One of two parallel beams that carry the sliding jaws of a roll gripper.

- Datum: middle of the beam, y along it, z up. The two beams' centres are 200 apart.
- Mounting plate on top, at z 50: M10 bolts at y ±140 and ±180. Two M12 screws must pass up through the beam from below, at y ±50, 13.4 inward of the centre.
- Slide guides below, at z −50: 640 long, centred at y ±1,060, M5 every 60.
- Cross-pieces between the beams, 160 long: M8 at y ±199 and ±880, z ±22.
- End plates at y ±1,400: M8 at z ±43.
- Cable clamps on the side, M6.
- Load at each jaw, y 1,215: 600 N, and a 670 N m couple from the grip; in some poses they add. With the roll on end, a brake stop raises the lower jaw's couple to 2,350 N m.
- Light, since mass costs payload.
- 300 a year.

Length, low mass and threads along the underside point to an aluminium profile. 300 beams are 840 m a year, enough for a section of our own. It is sawn to 2,800, drilled in a jig and anodised.

The section is 40 × 100 with three chambers. The top and bottom are 14 thick, which gives the M5 guide screws more than two diameters of thread. Solid webs at z ±22 carry the cross-piece bolts, so these do not crush a hollow wall.

The worst moment is the 2,350 N m of a brake stop, which reaches the outer M10 bolt. With the bolt hole taken out, the section modulus is about 42,000 mm³, so the stress is about 56 MPa. Stiffness matters more. The grip's couple tilts each end by about 3.4 mrad, roughly 3 mm at a point 800 below.

Two 20 mm holes break into the inner flank at y ±50 and let the M12 screws pass. They lie between the mounting bolts, where the plate backs the beam.

The model, in build123d:

```python
"""Beam rail."""

import math
from typing import NamedTuple
from build123d import *

NEAR, FAR = -1, 1
SIDES = (NEAR, FAR)
LEAD_IN = 0.8
PITCH = {3: 0.5, 4: 0.7, 5: 0.8, 6: 1, 8: 1.25, 10: 1.5, 12: 1.75, 16: 2, 20: 2.5, 24: 3}
TAP_DRILL = {3: 2.5, 4: 3.3, 5: 4.2, 6: 5, 8: 6.8, 10: 8.5, 12: 10.2, 16: 14, 20: 17.5, 24: 21}
CLEAR = {3: 3.4, 4: 4.5, 5: 5.5, 6: 6.6, 8: 9, 10: 11, 12: 13.5, 16: 17.5, 20: 22, 24: 26}
CAP_HEAD = {3: (5.5, 2.5), 4: (7, 3), 5: (8.5, 4), 6: (10, 5), 8: (13, 6), 10: (16, 8), 12: (18, 10), 16: (24, 14), 20: (30, 17)}


def up(z, x=0, y=0):
    return Plane((x, y, z), (1, 0, 0), (0, 0, 1))


def down(z, x=0, y=0):
    return Plane((x, y, z), (1, 0, 0), (0, 0, -1))


def side(way, out, x=0, z=0):
    return Plane((x, way * out, z), (1, 0, 0), (0, way, 0))


def front(x, y=0, z=0):
    return Plane((x, y, z), (0, 1, 0), (1, 0, 0))


def polar(radius, angle):
    return radius * math.cos(math.radians(angle)), radius * math.sin(math.radians(angle))


def ring(count, circle, start=None):
    start = 180 / count if start is None else start
    return tuple(polar(circle / 2, start + 360 * k / count) for k in range(count))


def grid(across, along):
    return tuple((u, v) for u in across for v in along)


def pair(half):
    return (-half, half)


class Holes(NamedTuple):
    """Like holes that enter a face. kind: drilled, tapped, reamed or bored; sink: a counterbore's diameter and depth; fine: the pitch of a fine thread."""
    plane: Plane
    spots: tuple
    d: float
    depth: float
    kind: str = "drilled"
    through: bool = False
    sink: tuple = (0, 0)
    fine: float = 0

    def seats(self, lift=0):
        return [self.plane.location * Pos(u, v, lift) for u, v in self.spots]

    @property
    def pitch(self):
        return self.fine or PITCH.get(self.d, 0)

    @property
    def drill_size(self):
        if self.kind == "tapped":
            return self.d - self.fine if self.fine else TAP_DRILL[self.d]
        return round(self.d - (0.2 if self.d < 13 else 0.5), 1) if self.kind == "reamed" else self.d

    @property
    def drill_depth(self):
        return self.depth + {"tapped": 3 * self.pitch, "reamed": 2}.get(self.kind, 0)


def tapped(plane, spots, size, depth, through=False, fine=0):
    return Holes(plane, spots, size, depth, "tapped", through, fine=fine)


def clearance(plane, spots, size, depth, sink=0):
    return Holes(plane, spots, CLEAR[size], depth, "drilled", True, (CAP_HEAD[size][0] + 2, sink) if sink else (0, 0))


def plain(plane, spots, d, depth):
    return Holes(plane, spots, d, depth, "drilled", True)


def outline(*corners):
    """A face through corners (u, v) or (u, v, radius)."""
    area = sum(a[0] * b[1] - a[1] * b[0] for a, b in zip(corners, corners[1:] + corners[:1]))
    with BuildSketch() as sketch:
        Polygon(*[c[:2] for c in (corners if area > 0 else corners[::-1])], align=None)
        for u, v, radius in (c for c in corners if len(c) > 2):
            fillet(sketch.vertices().sort_by_distance((u, v, 0))[0], radius)
    return sketch.sketch.face()


def spun(*corners, on=Plane.XY):
    """A body of revolution through (radius, height) about the normal of a plane."""
    with BuildPart() as body:
        revolve(Plane.XZ * outline(*corners), Axis.Z)
    return on * body.part


def cut(*bodies):
    add(list(bodies), mode=Mode.SUBTRACT)


def drill(*patterns):
    """Cuts hole patterns into the part that is being built."""
    for holes in patterns:
        r, depth = holes.d / 2, holes.depth
        wall = [(r, 0.5)]
        if holes.kind == "bored":
            wall = [(r + LEAD_IN, 0.5), (r + LEAD_IN, 0), (r, -LEAD_IN)]
        if holes.sink[0]:
            wall = [(holes.sink[0] / 2, 0.5), (holes.sink[0] / 2, -holes.sink[1]), (r, -holes.sink[1])]
        if holes.through:
            wall += [(r, -depth - 0.5), (0, -depth - 0.5)]
        elif holes.kind == "bored":
            wall += [(r, -depth), (0, -depth)]
        else:
            core = holes.drill_size / 2 if holes.d - holes.drill_size > 0.3 else r
            wall += [(r, -depth), (core, -depth)] if core < r else []
            wall += [(core, -holes.drill_depth), (0, -holes.drill_depth - 0.6 * core)]
        tool = spun((0, 0.5), *wall)
        cut(*[seat * tool for seat in holes.seats()])


class Clamp(NamedTuple):
    """A split plastic cable clamp on z = 0; the cable runs along X."""
    bore: float
    group: int
    riser: float = 0

    @property
    def pitch(self):
        return CLAMP_GROUPS[self.group][0]

    @property
    def height(self):
        return CLAMP_GROUPS[self.group][2] + self.riser

    @property
    def middle(self):
        return (self.height + self.riser) / 2

    @property
    def screw(self):
        return 5 * math.ceil((self.height + 1) / 5)

    @property
    def screw_holes(self):
        return clearance(up(self.height), grid((0,), pair(self.pitch / 2)), 6, self.height, self.height + CLAMP_REACH - self.screw)

    def holes(self, plane, depth=12, through=False):
        return tapped(plane, grid((0,), pair(self.pitch / 2)), 6, depth, through)

    def bolt_holes(self, plane, gauge):
        return clearance(plane, self.holes(plane).spots, 6, gauge)


CLAMP_GROUPS = {1: (20, 37, 27), 2: (26, 42, 33), 3: (33, 50, 36), 4: (40, 59, 42), 5: (52, 71, 58), 6: (66, 86, 66)}  # DIN 3015-1: screw pitch, length, height
CONDUIT_CLAMP = Clamp(23, 3, 15)
BEAM_CLAMP = Clamp(10, 1)
CLAMP_REACH = 11
TOOL_SPOTS = ring(6, 200)
BEAM_HALF, BEAM_GAUGE, BEAM_WIDTH, BEAM_HEIGHT, BEAM_FLANGE, BEAM_WEB = 1400, 100, 40, 100, 14, 22
ADAPTER_ROWS = (-180, -140, 140, 180)
MEMBER = (2 * BEAM_GAUGE - BEAM_WIDTH, 90, 20)
CYLINDER_NOSE = 870
CYLINDER_LENGTH = 661
MEMBER_ROWS = (-CYLINDER_NOSE - MEMBER[2] / 2, -CYLINDER_NOSE + CYLINDER_LENGTH + MEMBER[2] / 2, CYLINDER_NOSE - CYLINDER_LENGTH - MEMBER[2] / 2, CYLINDER_NOSE + MEMBER[2] / 2)
GUIDE_Y = 1060
GUIDE_ROWS = tuple(range(-300, 301, 60))
END_SPOTS = grid((0,), pair((BEAM_HEIGHT - BEAM_FLANGE) / 2))
BEAM_CLAMP_SEATS = [front(BEAM_WIDTH / 2, 280 + 330 * k, -BEAM_WEB - BEAM_CLAMP.pitch / 2) for k in range(4)]
BEAM_NOTCHES = plain(up(BEAM_HEIGHT / 2, -BEAM_GAUGE), TOOL_SPOTS[::5], 20, BEAM_HEIGHT)  # the M12 screws pass up here, so the gripper goes on whole
TOOL_CLAMP = Plane((BEAM_WIDTH / 2, 0, -BEAM_WEB), (0, 0, -1), (1, 0, 0))
BEAM_BOLTS = clearance(up(BEAM_HEIGHT / 2), grid((0,), ADAPTER_ROWS), 10, BEAM_HEIGHT)
BEAM_HOLES = [BEAM_BOLTS, BEAM_NOTCHES, CONDUIT_CLAMP.holes(TOOL_CLAMP), *[BEAM_CLAMP.holes(plane) for plane in BEAM_CLAMP_SEATS],
              tapped(down(-BEAM_HEIGHT / 2), grid((0,), [s * GUIDE_Y + y for s in SIDES for y in GUIDE_ROWS]), 5, BEAM_FLANGE, True),
              clearance(front(BEAM_WIDTH / 2), grid(MEMBER_ROWS, pair(BEAM_WEB)), 8, BEAM_WIDTH), *[tapped(side(s, BEAM_HALF), END_SPOTS, 8, 20) for s in SIDES]]


def beam_section():
    """The outline, with a groove along each flank, and the three chambers of the extrusion."""
    x, z = BEAM_WIDTH / 2, BEAM_HEIGHT / 2
    flank = [(x - 2, -z), (x, 2 - z), (x, -5), (x - 3, -4), (x - 3, 4), (x, 5), (x, z - 2), (x - 2, z)]
    chambers = [[(-w, low), (w, low), (w, high), (-w, high)] for w, low, high in ((x - 5, BEAM_FLANGE - z, -29), (x - 7, -15, 15), (x - 5, 29, z - BEAM_FLANGE))]
    return flank + [(-u, -v) for u, v in flank], chambers


edge, chambers = beam_section()
with BuildPart() as beam:
    with BuildSketch(Plane.XZ):
        Polygon(*edge, align=None)
        for chamber in chambers:
            Polygon(*chamber, align=None, mode=Mode.SUBTRACT)
    extrude(amount=BEAM_HALF, both=True)
    drill(*BEAM_HOLES)

result = beam.part
```
